We need the feet for a benchtop lab instrument of up to 12 kg, four on each, 6,000 a year. The foot keeps the instrument from sliding when a user turns a knob or opens a lid on top.

Take the bench as datum. The instrument's underside is flat and lies 10 mm above it. At the front it ends in round legs 41 mm across, and the foot must not stand out beyond them. On the axis of each foot the plastic underside has a cored hole, 3 mm across and 11 mm deep. No metal may touch the bench.

Each foot carries about 30 N, more when somebody leans on the instrument. It will meet water, soap and 70% ethanol from wiping.

Grip and wiping call for rubber; I choose NBR, compression moulded and parted at the widest edge.

A 3.5 mm tapping screw with a 9 mm washer suits the cored hole. The washer bears on a 3 mm web at the top of a central recess, so the screw head stays about 3 mm above the bench.

A ring groove, open at the top, goes down to 4 mm above the bench. It leaves a hub, an outer wall and a floor of similar thickness, all about 4 to 5 mm, so they cure evenly.

The side widens from 38 mm at the bottom to 41 mm, flush with the leg. The last 0.8 mm steps back to 38 mm and leaves a narrow shadow gap, which hides small mismatches. The lower edge has a 4 mm radius. The flat ring below it has about 650 mm², so 30 N gives only 0.05 MPa.

The part in CadQuery (millimetres):

```python
"""Foot."""

import cadquery as cq

FLOOR = 10
FOOT_R = 20.5

points = [(6, 0), (FOOT_R - 1.5, 0), (FOOT_R, FLOOR - 0.8), (FOOT_R - 1.5, FLOOR - 0.8), (FOOT_R - 1.5, FLOOR), (FOOT_R - 5, FLOOR), (FOOT_R - 5.5, 4), (10.5, 4),
          (10, FLOOR), (2, FLOOR), (2, FLOOR - 3), (5.5, FLOOR - 3)]

result = (
    cq.Workplane("XZ")
    .polyline(points)
    .close()
    .revolve(360, (0, 0, 0), (0, 1, 0))
    .faces("<Z")
    .edges(cq.selectors.RadiusNthSelector(-1))
    .fillet(4)
)
```
